Between a column's fixed flange, 146 mm across, and the disc that turns above it with the boom lies a space 8 mm high. This part turns with the disc. It keeps a thrust washer, 90 mm outside and 2 mm thick, centred on the flange, and holds two round stop dogs of 18 mm in place. A collar under the disc, 80 mm across and 6 mm high, rests on the washer. The dogs sit opposite each other, 57 mm from the axis, and each is drawn up by an M12 screw through the disc. Below, they run in curved slots, 19 mm wide, that chips must not enter. A 200 N push at the end of the 1.3 m arm puts 2.3 kN sideways on each dog. Twenty a year are required.

Bore and rim are round about one axis, so the ring is turned from S355 hollow bar, then drilled and counterbored.

It is 7 mm thick in the 8 mm space. It lies against the disc and runs 1 mm clear of the flange, so the thrust washer alone carries the arm. The 90.5 mm bore keeps that washer centred with 0.25 mm all round. The ring covers the slots, whose outer edge lies at a radius of 66.5 mm, and so keeps out chips that fall from above. If its outside only matched the flange at 146 mm, the 1 mm gap would be open all round the rim, and thin chips could get in from the side. So the ring is 152 mm across, and a skirt 2 mm thick hangs 4 mm below its underside, round the flange. It overlaps the flange's rim by 3 mm, and a chip from the side would have to climb that far to reach the gap. The skirt's 148 mm bore leaves 1 mm all round. The play of screws and dogs in their holes can set the ring 0.55 mm off centre, and the skirt still runs clear.

Each dog fits a counterbore of 18.1 mm, 3 mm deep in the underside. The sideways force then passes into the ring's edge, and from the ring into the disc by the grip of the two M12 screws. The dog's top edge has a 0.5 mm chamfer, so 2.5 mm of the depth bears, and the pressure on the edge is 2,300 / (18 × 2.5) = 51 MPa. Above the counterbore 4 mm remains for the screw to clamp.

CAD program (FreeCAD, mm):

```python
"""Stop ring. Locates the dogs and the thrust washer, and covers the slots; it runs clear of the flange, and its skirt keeps chips out of the gap."""

import math
import FreeCAD as App
import Part
from FreeCAD import Vector


def on_circle(d, count, first=0):
    angles = [math.radians(first + k * 360 / count) for k in range(count)]
    return [(d / 2 * math.cos(a), d / 2 * math.sin(a)) for a in angles]


CLEAR = {3: 3.4, 4: 4.5, 5: 5.5, 6: 6.6, 8: 9, 10: 11, 12: 13, 16: 17.5}
RING_D = 146  # the flange's rim
RING_T = 8
STOP_M = 12
STOP_R = 57
STOP_RING_GAP = 1
DOG_D = 18
DOG_SEAT = 3
STOP_RING_BORE = 90.5
SKIRT_WALL, SKIRT_PLAY, SKIRT_L = 2, 1, 4  # it hangs round the flange's rim, with this play all round
SKIRT_BORE = RING_D + 2 * SKIRT_PLAY
STOP_HOLES = on_circle(2 * STOP_R, 2)
STOP_RING_T = RING_T - STOP_RING_GAP


def bore(shape, d, start, end, at):
    """Cuts round holes, from start to end along Z."""
    return shape.cut([Part.makeCylinder(d / 2, end - start, Vector(x, y, start)) for x, y in at])


def spin(*points):
    """Revolves a half section, given as (diameter, height), about Z."""
    half = [Vector(d / 2, 0, z) for d, z in points]
    face = Part.Face(Part.makePolygon(half + half[:1]))
    return face.revolve(Vector(0, 0, 0), Vector(0, 0, 1), 360)


def band(d, start, end, c0, c1):
    """Section points of one diameter with chamfered ends; a negative chamfer opens a bore."""
    way = 1 if end > start else -1
    first = [(d - 2 * c0, start), (d, start + way * abs(c0))] if c0 else [(d, start)]
    last = [(d, end - way * abs(c1)), (d - 2 * c1, end)] if c1 else [(d, end)]
    return first + last


ring = spin(*band(SKIRT_BORE + 2 * SKIRT_WALL, -SKIRT_L, STOP_RING_T, 0.5, 0.5),
            *band(STOP_RING_BORE, STOP_RING_T, 0, -0.5, -0.5),
            *band(SKIRT_BORE, 0, -SKIRT_L, 0, -0.5))
ring = bore(ring, CLEAR[STOP_M], 0, STOP_RING_T, STOP_HOLES)
ring = bore(ring, DOG_D + 0.1, 0, DOG_SEAT, STOP_HOLES)

result = ring
Part.show(result)
```
